- Function: to block a tool's spindle while its collet nut is turned with a spanner.
- Datum: the spindle's axis. The spindle is 12 mm across here, with a 3.3 mm cross hole.
- A brass bush guides the part in a 3.1 mm hole, from 9.5 to 11 mm out.
- A plastic button carries it, in a blind 2.94 mm hole from 17.5 to 20.6 mm. A finger pushes the button 2.5 mm inward, and a coil spring of 5 mm inside diameter, round this part, returns it.
- At rest it must clear the spindle by at least 0.5 mm. Pressed, it must enter the cross hole by at least 1.5 mm.
- The nut takes 0.4 N·m.
- Nothing prevents a user from pressing the button while the spindle turns at 35,000 rpm.
- Liquid may creep in when the tool is wiped with water or ethanol.
- 3,000 a year.

Strength and a hard tip are what this pin needs. Pressed by mistake at full speed, it rubs on a surface moving at 3,665 x 0.006 = 22 m/s. A soft tip would soon wear round and slip out of the hole. I turn it from 420, a stainless steel that hardens, and harden it to 48 HRC.

It is 3 mm across, which leaves 0.1 mm of play in the guide and 0.3 mm in the spindle's hole. The nut's torque loads it about 5 mm from the axis, with 400 / 5 = 80 N. The guide starts 4.5 mm further out, so the pin bends at 80 x 4.5 / 2.65 = 136 MPa, far below what hardened 420 carries.

The length is 14 mm, from the bottom of the button's hole to 6.6 mm from the axis. That clears the spindle by 0.6 mm at rest and enters it by 1.9 mm when pressed. The outer end is knurled to hold in the plastic. Both ends have a 0.3 mm chamfer, to find their holes.

CAD program (OpenSCAD, mm):

```openscad
// Lock pin. Hardened, and knurled where it is pressed into the button; the knurl is not drawn.
// z = 0 is the inner end, 6.6 mm from the spindle's axis at rest; z points outward, to the button.

$fn = 96;

LOCK_PIN_D = 3;
LOCK_PIN_L = 14;

// A solid of revolution about z from [r, z] corners.
module turned(outline) {
    rotate_extrude()
        polygon(outline);
}

r = LOCK_PIN_D / 2;

turned([
    [0, 0],
    [r - 0.3, 0],
    [r, 0.3],
    [r, LOCK_PIN_L - 0.3],
    [r - 0.3, LOCK_PIN_L],
    [0, LOCK_PIN_L]
]);
```
